Please design the chain sprocket for a toy car. Two chains each link a pair of parallel shafts 91.5 mm apart, one to one, with the same sprocket at both ends. That makes four per car, 400,000 a year.

The chain is a plastic ladder type of 8 mm pitch, 32 links to a loop, with round bars 2.4 mm across and 5.2 mm clear between the side plates. There is no tensioner. The shaft is a steel hexagon, 3 mm across flats. Measured from the chain's mid-plane, the next part on the shaft lies 8.0 mm inward and 5.4 mm outward, and the sprocket should keep those neighbours apart. The motor can stall with 0.17 N m on one sprocket. The car runs indoors, at about 50 rpm.

The loop settles the tooth count. It is 32 × 8 = 256 mm long, and the two straight runs take 183 mm. Nine teeth need another 72 mm and leave about a millimetre of slack, while ten would need 80 mm and the chain would not close.

Nine teeth put the bars on a radius of 11.7 mm, so a stall pulls 170 / 11.7 = 14.5 N. ABS carries that on round-nosed teeth 4.8 mm wide, which leaves 0.2 mm to each side plate.

For injection moulding I part it in the middle of the teeth. Both faces are dished to a 2 mm web and each tooth is cored, so that no section is thick enough to sink. The hub runs from 7.8 mm inward to 5.3 mm outward and spaces the neighbours. Its hexagonal bore is drafted from both ends to a straight middle, 2.98 mm across flats, a light push fit.

The model, in FreeCAD:

```python
"""Sprocket."""

import math
import FreeCAD as App
import Part
from FreeCAD import Vector

SIDES = (-1, 1)
DRAFT, SEAT_DRAFT, BLEND = 1, 0.6, 0.5
LEAN, SEAT_LEAN = (math.tan(math.radians(angle)) for angle in (DRAFT, SEAT_DRAFT))
LEAD_IN = 0.3
HEX_GRIP = 2.98
SPROCKET_TEETH = 9
CHAIN_Y = 34.9
HUB_FROM_Y, HUB_TO_Y, HUB_D = 27.1, 40.2, 6.6
TOOTH_D, TOOTH_CENTRE_R, TOOTH_W, SPROCKET_ROOT_R = 5.2, 11, 4.8, 10.4
SPROCKET_DISH_R, SPROCKET_WEB, TOOTH_CORE_D = 8.2, 2, 2.4


def post(d, start, end):
    """A round boss, d across at the height start, drafted toward the height end."""
    height = abs(end - start)
    way = math.copysign(1, end - start)
    return Part.makeCone(d / 2, d / 2 - height * LEAN, height, Vector(0, 0, start), Vector(0, 0, way))


def pocket(d, mouth, floor):
    """A round, drafted hollow that is blended into its floor."""
    hollow = post(d, mouth, floor)
    rim = [e for e in hollow.Edges if abs(e.CenterOfMass.z - floor) < 1e-4]
    return hollow.makeFillet(BLEND, rim)


def section(across, z):
    """A hole's outline at the height z: a hexagon so wide across its flats."""
    r = across / 2 / math.cos(math.pi / 6)
    corners = [Vector(r * math.cos(i * math.pi / 3), r * math.sin(i * math.pi / 3), z) for i in range(6)]
    return Part.makePolygon(corners + corners[:1])


def hub_bore(mouth, end, land):
    """The light push fit of a hub that is captive between its neighbours on a hexagonal shaft.

    It has a lead-in at its mouth, and only the land at its end is straight."""
    way = math.copysign(1, end - mouth)
    neck = end - way * land
    wide = HEX_GRIP + 2 * abs(neck - mouth) * SEAT_LEAN
    radii = (wide / 2 + LEAD_IN * 1.4, HEX_GRIP / 2 - 0.1)
    hole = Part.makeLoft([section(wide, mouth), section(HEX_GRIP, neck)], True, True)
    straight = Part.Face(section(HEX_GRIP, neck)).extrude(Vector(0, 0, end - neck))
    lead_in = Part.makeCone(*radii, radii[0] - radii[1], Vector(0, 0, mouth), Vector(0, 0, way))
    return hole.fuse(straight).fuse(lead_in)


def around(shape):
    """Copies of a shape, one for each tooth."""
    return [shape.rotated(Vector(0, 0, 0), Vector(0, 0, 1), 180 + i * 360 / SPROCKET_TEETH)
            for i in range(SPROCKET_TEETH)]


sprocket = Part.makeCylinder(SPROCKET_ROOT_R, TOOTH_W, Vector(0, 0, -TOOTH_W / 2))
tooth = Part.makeCylinder(TOOTH_D / 2, TOOTH_W, Vector(-TOOTH_CENTRE_R, 0, -TOOTH_W / 2))
sprocket = sprocket.multiFuse(around(tooth)).removeSplitter()

for side in SIDES:
    sprocket = sprocket.cut(pocket(2 * SPROCKET_DISH_R, side * TOOTH_W / 2, side * SPROCKET_WEB / 2))
    core = pocket(TOOTH_CORE_D, side * TOOTH_W / 2, side * SPROCKET_WEB / 2)
    for hollow in around(core.translated(Vector(-TOOTH_CENTRE_R, 0, 0))):
        sprocket = sprocket.cut(hollow)

sprocket = sprocket.fuse(post(HUB_D, 0, HUB_TO_Y - CHAIN_Y))
sprocket = sprocket.fuse(post(HUB_D, 0, HUB_FROM_Y - CHAIN_Y)).removeSplitter()
for mouth in (HUB_FROM_Y, HUB_TO_Y):
    sprocket = sprocket.cut(hub_bore(mouth - CHAIN_Y, 0, SPROCKET_WEB))

result = sprocket.removeSplitter()
Part.show(result)
```
